- On the side of a router's base, a moving 20 mm corrugated conduit rolls out and back. This part carries its lying run and keeps it from wandering off sideways.
- Datum: the outer face of the base's upright side web, and the bench.
- The lying conduit's centre is 53 mm out from the web and 45 mm above the bench.
- It leaves a fixed gland 147 mm behind the machine's middle. The web ends at 600 mm, against an end plate that stands out 37 mm. Beyond that the conduit may hang free.
- The rolling bend has a radius of 80 mm and rises from the lying run. It leans outward, as its upper end, on the machine's moving gantry, is 89 mm out from the web and 200 mm above the bench.
- Wood and metal chips fall on it all day and must not build up.
- Load: the conduit with its cables, under 1 kg.
- The base is a welded frame of steel plate. The tray is stitched to its web with 2 mm fillet welds, before painting.
- 20 a year.

An L of 2 mm S235 does this with one bend: a floor and an outer wall, while the web itself is the inner wall. At 20 a year a laser-cut blank on a press brake needs no tool of its own.

The floor's top must lie 35 mm above the bench, under the conduit. It is 74 mm wide, so the wall's inner face stands 72 mm out and leaves 9 mm beside the conduit. The wall is 32 mm high overall, 30 mm above the floor, so it reaches 10 mm past the conduit's top. At that height the bend leans out by about 5 mm, which still leaves 4 mm to the wall.

The tray is 440 mm long, which fits between the gland and the end plate.

Chips drop through eleven slots across the floor, each 30 mm wide, at 39 mm pitch. They reach from 8 mm out through the bend and 8 mm up the outer wall, so that no ledge is left beside it. The 8 mm strip along the web takes the welds. The slots open 67% of the floor, and the conduit lies across the 9 mm bars between them. Nine 16 mm holes between the web and the conduit would open only 6%, with none under the conduit or beside the outer wall, so chips would build up there.

The wall stays whole from 8 mm above the floor, and the conduit's middle, at 10 mm, still meets it. One bar alone would carry the whole load: 10 N, 45 mm out from the strip, bends its 9 x 2 mm section to 75 N/mm2, against the steel's 235.

The model, in FreeCAD:

```python
"""Conduit tray.

x runs out from the web's outer face, y along the web from the tray's middle,
z up from the floor's underside, which lies 33 mm above the bench.
"""

import math

import FreeCAD as App
import Part
from FreeCAD import Vector


def grid(xs, ys):
    return [(x, y) for x in xs for y in ys]


TRAY_W, TRAY_H, TRAY_T, TRAY_R, TRAY_L = 74, 32, 2, 2, 440
TRAY_SLOT, TRAY_EDGE = 30, 8  # the slots start so far from the web, and end so far up the outer wall
TRAY_SLOTS = grid([TRAY_EDGE], range(-195, 196, 39))


def point(x, z):
    """A point of the section, at the tray's low y end."""
    return Vector(x, -TRAY_L / 2, z)


def line(start, end):
    return Part.LineSegment(point(*start), point(*end)).toShape()


outer_r = TRAY_R + TRAY_T
bend_x, bend_z = TRAY_W - outer_r, outer_r  # the bend's centre


def bend(radius):
    """The quarter circle from the floor up to the wall."""
    d = radius * math.sqrt(0.5)
    return Part.Arc(
        point(bend_x, bend_z - radius),
        point(bend_x + d, bend_z - d),
        point(bend_x + radius, bend_z),
    ).toShape()


section = Part.Wire([
    line((0, 0), (bend_x, 0)),
    bend(outer_r),
    line((TRAY_W, bend_z), (TRAY_W, TRAY_H)),
    line((TRAY_W, TRAY_H), (TRAY_W - TRAY_T, TRAY_H)),
    line((TRAY_W - TRAY_T, TRAY_H), (TRAY_W - TRAY_T, bend_z)),
    bend(TRAY_R),
    line((bend_x, TRAY_T), (0, TRAY_T)),
    line((0, TRAY_T), (0, 0)),
])
part = Part.Face(section).extrude(Vector(0, TRAY_L, 0))

slot_h = 2 * (TRAY_T + TRAY_EDGE)
slots = [
    Part.makeBox(TRAY_W, TRAY_SLOT, slot_h, Vector(x, y - TRAY_SLOT / 2, -slot_h / 2))
    for x, y in TRAY_SLOTS
]
part = part.cut(Part.makeCompound(slots))  # chips fall through these

result = part
Part.show(result)
```
